- Covers a robot's charge socket. Staff open it by hand every day, and it must not get lost.
- Datum: the socket's axis where it meets the floor of a pocket in the outer skin.
- Pocket: 56 wide, 78 high, corner radius 13 at the floor, widening 1.5 degrees a side. On the axis it is 18 deep to the skin, which is an upright cylinder of radius 267.
- A notch for a fingernail lies at the pocket's upper edge. It is 14 wide and 1.5 deep, and reaches 4.5 above the edge.
- Socket: 24 in diameter, standing 8 above the floor.
- A hole of 3.4 through the 2.5 mm floor, 28 below the axis, is free for this part. There is 30 of room behind the floor.
- Opened, it must move aside for the charger's plug and stay on the robot.
- Indoors, splashes and cleaning cloths.
- One per robot, 6,000 a year.

A hinge and a catch would need more pieces. A soft plug holds by its own squeeze, so the flap is a single moulding in TPE.

It is 0.3 mm larger than the pocket on every side, and grips along its edge without a catch. Its face follows the skin's curve and stands 0.6 mm proud. Behind, it is hollow, with a face about 2.6 mm thick. That lets the rim give, and leaves about 8 mm in front of the socket.

The flap's side is smooth and runs about 10 mm deeper than the notch, so by itself it would give a fingernail no edge to lift. A lip at its upper edge, 10 mm wide and 1 mm thick, therefore continues the face 2 mm into the notch. That leaves about 2.5 mm above the lip for the nail to enter, and 1.1 mm under it.

A 3 mm tail passes through the floor's hole and ends in a barb of 4.4 mm, which tapers so that it can be pushed through the 3.4 mm hole once. The barb rests 14 mm behind the floor. Pulled out that far, the flap's inner edge is 2 mm clear of the skin, so it can swing aside on the tail while the barb holds it.

The mould opens toward the flap's face, and the gate is at its side. The barb is wider than the tail, and drawn out that way it would tear the tail. So a split insert round both moves out with the flap, and opens to free them.

The model, in FreeCAD:

```python
"""Charge flap. The origin is on the robot's upright axis, at the ground: the brief's datum is at (0, 249, 263). y points out of the pocket, and z up."""

import math
import FreeCAD as App
import Part
from FreeCAD import Vector

R = 267  # radius of the skin
FLAP = (56, 78, 263)
FLAP_FLOOR_Y, FLAP_GRIP = 249, 0.3  # the soft flap is this much larger than its pocket
TETHER_D, TETHER_BARB, TETHER_DROP, FLAP_PULL = 3, 4.4, 28, 14  # the flap stays on a barbed tail, and swings aside on it
BACK = Vector(0, 1, 0)


def tan(angle):
    return math.tan(math.radians(angle))


def rounded(w, h, r, at):
    """An upright rounded rectangle, centred on at."""
    x, z = w / 2 - r, h / 2 - r
    edges = []
    start = at + Vector(x, 0, -z - r)
    for cx, cz, angle in ((x, -z, -90), (x, z, 0), (-x, z, 90), (-x, -z, 180)):
        a, b, c = [
            at + Vector(cx + r * math.cos(math.radians(t)), 0, cz + r * math.sin(math.radians(t)))
            for t in (angle, angle + 45, angle + 90)
        ]
        if edges:
            edges.append(Part.LineSegment(start, a).toShape())
        edges.append(Part.Arc(a, b, c).toShape())
        start = c
    edges.append(Part.LineSegment(start, at + Vector(x, 0, -z - r)).toShape())
    return Part.Wire(edges)


def tapered(w, h, r, at, length, draft=0.0):
    """A rounded rectangle that rises from at along y, and widens by draft."""
    grow = length * tan(draft)
    return Part.makeLoft([rounded(w + 2 * g, h + 2 * g, r + g, at + BACK * y) for g, y in ((0, 0), (grow, length))], True, True)


def drum(inset=0.0, top=1200):
    return Part.makeCylinder(R - inset, top - 150, Vector(0, 0, 150))


def flap_pocket(inset=0.0):
    return tapered(FLAP[0] + 2 * inset, FLAP[1] + 2 * inset, 13 + inset, Vector(0, FLAP_FLOOR_Y - inset, FLAP[2]), 40, 1.5)


TETHER = Vector(0, FLAP_FLOOR_Y, FLAP[2] - TETHER_DROP)


def flap_hollow():
    return tapered(FLAP[0] - 4, FLAP[1] - 4, 11, Vector(0, FLAP_FLOOR_Y + 4, FLAP[2]), 20, -1)


flap = flap_pocket(FLAP_GRIP).common(Part.makeBox(80, 25, 120, Vector(-40, FLAP_FLOOR_Y + 6, 200)))
lip = tapered(10, 8, 1, Vector(0, R - 0.4, FLAP[2] + FLAP[1] / 2 - 1.2), 5, 1.5)  # a lip for the fingernail, 1 thick, reaches 2 into the skin's notch
flap = flap.fuse(lip).removeSplitter()
flap = flap.common(drum(-0.6))
flap = flap.cut(flap_hollow().common(drum(2)))
barb = TETHER - BACK * (2.5 + FLAP_PULL)
tail = Part.makeCylinder(TETHER_D / 2, R - 1 - barb.y, barb, BACK)
tip = Part.makeCone(TETHER_BARB / 2, TETHER_BARB / 2 - 4 * tan(15), 4, barb, BACK * -1)
flap = flap.multiFuse([tail, tip]).removeSplitter()

result = flap
Part.show(result)
```
